Front bearing for the rod of a 5 mm stroke air cylinder. The rod is ground stainless steel, 3.96 mm across, and runs at up to 200 mm/s with light side load. I want about 0.05 mm of play once everything is fitted.

All depths from the housing's face: the cover's 5.5 mm bore is free from 1.6 to 3.3 mm, then widens to a 6.9 mm pocket that ends at 3.8 mm. A wiper's flange in the same bore must be held in place at 1.6 mm. The cover is later pressed into the housing, which closes its bore by about 0.02 mm.

A return spring, 5.9 mm inside and 7 mm outside, starts at 3.8 mm, presses forward with 3 to 6 N and needs centring. The piston's nose comes as near as 8.6 mm. Grease only at assembly; -20 to 80 °C; 20,000 a year.

Acetal runs well on ground steel with one greasing. The 0.05 mm of play is too fine for a moulding this small, so the bush is turned and reamed in one chucking.

Its nose is 5.52 mm for the cover's 5.5 mm bore. With the cover's anodic film, that press closes the hole by about 0.03 mm and the cover's own press by another 0.02. Reamed to 4.06 mm, it ends near 4.01 mm on the 3.96 mm rod where the cover grips it; the tail stays a little wider.

A flange 6.8 mm across and 0.5 mm thick fills the pocket's depth. The spring stands on it, so the spring's force also keeps the bush in and the wiper trapped.

Behind the flange a tail 5.4 mm across and 1.8 mm long enters the spring with 0.25 mm of room all round and centres it. The tail also brings the bearing to 4 mm in length. It ends 5.6 mm deep, 3 mm short of the piston's nose. A 0.3 mm chamfer leads the spring on.

The model, in CadQuery:

```python
"""Rod bush. The nose at z = 0, the tail up."""

import cadquery as cq

CHAMFER = 0.3  # lead-in of the bush's tail
BREAK = 0.15  # broken edges
PRESS = 0.02  # on the diameter of an acetal piece's press fit
WIPER_STEP_AT = 1
SPRING_AT = 3.8
WIPER_FLANGE_T = 0.6
BUSH_AT = WIPER_STEP_AT + WIPER_FLANGE_T
BUSH_D, BUSH_L, BUSH_TAIL_D, BUSH_FLANGE_D, BUSH_FLANGE_T = 5.5, 4, 5.4, 6.8, 0.5
BUSH_ID = 4.06  # H7; its own press fit and the front cover's together close it to about 4.01
POCKET_AT = SPRING_AT - BUSH_FLANGE_T

bush = (
    cq.Workplane("XY")
    .circle((BUSH_D + PRESS) / 2)
    .extrude(POCKET_AT - BUSH_AT)
    .faces("<Z")
    .edges()
    .chamfer(BREAK)
    .faces(">Z")
    .workplane()
    .circle(BUSH_FLANGE_D / 2)
    .extrude(BUSH_FLANGE_T)
    .faces(">Z")
    .workplane()
    .circle(BUSH_TAIL_D / 2)
    .extrude(BUSH_L - (POCKET_AT - BUSH_AT) - BUSH_FLANGE_T)
    .faces(">Z")
    .edges()
    .chamfer(CHAMFER)
    .faces(">Z")
    .workplane()
    .hole(BUSH_ID)
    .faces(">Z")
    .edges(cq.selectors.RadiusNthSelector(0))
    .chamfer(BREAK)
)

result = bush
```
